Spindle for a drone motor, 12,000 a year. It joins bell and propeller and runs in two bearings at 30,000 rpm. Heights are from the motor's mounting face.

| Neighbour | Interface |
|---|---|
| Two bearings | bore 4 mm, at 1.8 to 5.8 and 9.3 to 13.3 mm |
| Shim on the upper bearing | 0.3 mm |
| Bell hub | bore 5.5 mm, 15.2 to 18.4 mm |
| Propeller hub | bore 5.1 mm, 18.4 to 25.2 mm |
| M5 lock nut on the propeller | pitch 0.8 mm; its nylon ring ends 5.6 mm above the propeller hub and needs one pitch of full thread beyond it |
| Retaining screw and washer below | M2.5 x 4, washer 0.5 mm |

End play is to be 0.1 mm. The nut clamps with about 1,000 N. The rotor pulls up with 16 N and drives with 0.2 N m. Keep it light. Air is dry but dusty.

The journal must be hard and true, so the shaft is turned from 420 stainless, hardened and ground to 4 mm where the bearings run.

A 7 mm collar stands on the shim and carries the bell. The nut draws the bell down onto it, so the clamp force stays out of the bearings. Above it a knurled seat, 5.53 mm for the 5.5 mm bore and 3 mm long, takes the torque: 0.2 N m / 2.75 mm = 73 N.

The top is at 32.1 mm with a 0.5 mm chamfer, so full thread ends 0.8 mm past the nut's nylon ring. The lower end is at 1.7 mm, 0.1 mm beyond the bearing, and the washer against it leaves that end play.

To save mass a 2.05 mm hole runs right through, opened to 2.5 mm above 16 mm. Its lower end is tapped M2.5, 5.5 mm deep. The weakest section under the nut is the hollow thread: 1,000 N / 9.3 mm² = 108 MPa.

CAD program (CadQuery, mm):

```python
"""Shaft. Hollow. The knurled seat carries the torque; the propeller nut draws the bell down onto the collar."""

import cadquery as cq

Z_HUB_UNDER = 15.2
STATOR_H = 7
Z_STATOR = 6.3
BEARING_BORE = 4
Z_LOWER_BEARING = 1.8
Z_TUBE_TOP = Z_STATOR + STATOR_H
SHIM_T = 0.3
END_PLAY = 0.1
COLLAR_D, HUB_BORE, HUB_PRESS, SHAFT_SEAT_L = 7, 5.5, 0.03, 3
SHAFT_D = 5
SHAFT_BORE = 2.5
Z_SHAFT_TOP = 32.1
SHAFT_TAP_DRILL, SHAFT_TAP_L, Z_SHAFT_BORE = 2.05, 5.5, 16
Z_SHAFT_END = Z_LOWER_BEARING - END_PLAY
Z_COLLAR = Z_TUBE_TOP + SHIM_T
LEAD_IN = 0.3


def section(points):
    """Half a section, (radius, height) at each corner, ready to revolve about z."""
    return cq.Workplane("XZ").polyline(points).close()


journal, collar, seat, stud = BEARING_BORE / 2, COLLAR_D / 2, (HUB_BORE + HUB_PRESS) / 2, SHAFT_D / 2
seat_top = Z_HUB_UNDER + SHAFT_SEAT_L
shaft = (
    section([
        (0, Z_SHAFT_END), (journal - 0.2, Z_SHAFT_END), (journal, Z_SHAFT_END + LEAD_IN), (journal, Z_COLLAR), (collar, Z_COLLAR), (collar, Z_HUB_UNDER),
        (seat, Z_HUB_UNDER), (seat, seat_top - 0.4), (stud, seat_top), (stud, Z_SHAFT_TOP - 0.5), (stud - 0.5, Z_SHAFT_TOP), (0, Z_SHAFT_TOP),
    ])
    .revolve(360, (0, 0, 0), (0, 1, 0))
    .faces(">Z").workplane().hole(SHAFT_TAP_DRILL)
    .faces(">Z").workplane().hole(SHAFT_BORE, Z_SHAFT_TOP - Z_SHAFT_BORE)
    .faces("<Z").workplane().hole(2.5, SHAFT_TAP_L)
)

result = shaft
```
